- Floor of a folding wood stove; every leg and wall is mounted on it. 2,000 a year.
- Datum: centre of the floor's underside; x to the rear, y sideways, h up.
- Legs: M3 pivots at x ±180.5, h 6, both sides. One may pull down with 390 N while its stop pushes up with 480 N at x ±198.
- End panels: M3 pivots at x ±195, h 34. Their inner faces, at x ±224, stop against the tray below the pivots.
- Washers of 0.6 mm fill the gap to panel flanges whose inner faces are at y ±109.
- Side walls: piano hinges 376 long, pins at h 42.5, leaves reaching 12.5 down inside the tray.
- Air shutters inside both sides: nine upright openings 5.5 x 13, pitch 12, centred at x 94, h 15.5. They ride on M3 screws at x 31 and 152 and slide 6 to the rear.
- Ash is raked out at the front, over a sill at h 4.
- Burning wood lies on it.

The sides have to carry pivots up to h 34 and give the hinge leaves something to weld to, so they are 40 mm high. That leaves 10 mm of lap under each leaf and 4.4 mm of metal above the panel pivots. Their outer faces are 216.8 mm apart, which leaves the 0.6 mm for the washers.

I use 1 mm titanium grade 2, laser cut and bent on a brake. The worst leg load gives 390/(3 x 1) = 130 MPa of bearing at the pivot hole, which the sheet stands.

The rear edge turns up 30 mm and keeps the fire in. The front edge turns down instead, 7 mm overall, so ash meets no wall there, and the front panel still has an edge to stop against.

The air slots repeat the shutter's openings. The 6.5 mm of metal between them covers a 5.5 mm opening when the shutter has moved half a pitch. Two 6 mm screw slots a side set that stroke. The corners have round reliefs and stay unwelded.

The part in CadQuery (millimetres):

```python
"""Tray."""

import math

import cadquery as cq

T, R = 1, 1
SETBACK = T + R  # from an outer face to where its bend begins
RELIEF, TIP = 1, 1.5  # radii at the root of a bend and at the free corners of a lip
GAP = 0.2
M3_HOLE = 3.2
WAVE = 0.6  # room for the wave washer or disc spring that brakes a pivot, set by its nut
LENGTH = 450
WIDTH = 220
SIDE_Y = WIDTH / 2 - T - WAVE  # outer face of the tray and the side walls
TRAY_H, TRAY_END_H, TRAY_LIP = 40, 30, 7
VENT_X, VENT_H, VENT, VENT_PITCH, VENTS = 94, 15.5, (5.5, 13), 12, 9
VENT_STROKE, VENT_SCREWS = VENT_PITCH / 2, (-63, 58)
LEG_X = 180.5
LEG_H = 6
PIVOT_IN, PIVOT_H = 30, 34


def bend(width):
    """A quarter bend that leaves the floor at x = 0 towards +x and turns up."""
    c = math.sqrt(0.5)
    return (
        cq.Workplane("XZ")
        .moveTo(0, 0)
        .threePointArc((SETBACK * c, SETBACK * (1 - c)), (SETBACK, SETBACK))
        .lineTo(R, SETBACK)
        .threePointArc((R * c, SETBACK - R * c), (0, T))
        .close()
        .extrude(width / 2, both=True)
    )


# the floor ends where the bends begin, with a relief at each corner
x, y = LENGTH / 2 - T - SETBACK, SIDE_Y - SETBACK
end_width, side_width = 2 * (y - RELIEF), 2 * (x - RELIEF)
spread = RELIEF + R - GAP

floor = (
    cq.Workplane("XY")
    .box(2 * x, 2 * y, T, centered=(True, True, False))
    .cut(cq.Workplane("XY").rect(2 * x, 2 * y, forConstruction=True).vertices().circle(RELIEF).extrude(T))
)

# corners left unwelded
rear = bend(end_width).translate((x, 0, 0)).union(
    cq.Workplane("XY")
    .box(T, end_width + 2 * spread, TRAY_END_H - SETBACK, centered=(False, True, False))
    .translate((x + R, 0, SETBACK))
)

# turned down so that ash rakes out over the low sill
front = bend(end_width).rotate((0, 0, T / 2), (0, 1, T / 2), 180).translate((-x, 0, 0)).union(
    cq.Workplane("XY")
    .box(T, end_width, TRAY_LIP - SETBACK, centered=(False, True, False))
    .edges("|X and <Z")
    .fillet(TIP)
    .translate((-x - SETBACK, 0, T - TRAY_LIP))
)

side = bend(side_width).rotate((0, 0, 0), (0, 0, 1), 90).translate((0, y, 0)).union(
    cq.Workplane("XY")
    .box(side_width + 2 * spread, T, TRAY_H - SETBACK, centered=(True, False, False))
    .edges("|Y and >Z")
    .fillet(8)
    .translate((0, y + R, SETBACK))
)

holes = (
    cq.Workplane("XZ")
    .pushPoints([(s * u, h) for s in (1, -1) for u, h in ((LEG_X, LEG_H), (LENGTH / 2 - PIVOT_IN, PIVOT_H))])
    .circle(M3_HOLE / 2)
    .center(VENT_X, VENT_H)
    .rarray(VENT_PITCH, 1, VENTS, 1)
    .slot2D(VENT[1], VENT[0], 90)
    .pushPoints([(u + VENT_STROKE / 2, 0) for u in VENT_SCREWS])
    .slot2D(VENT_STROKE + M3_HOLE, M3_HOLE)
    .extrude(WIDTH, both=True)
)

tray = floor.union(rear).union(front).union(side).union(side.mirror("XZ")).cut(holes)

result = tray
```
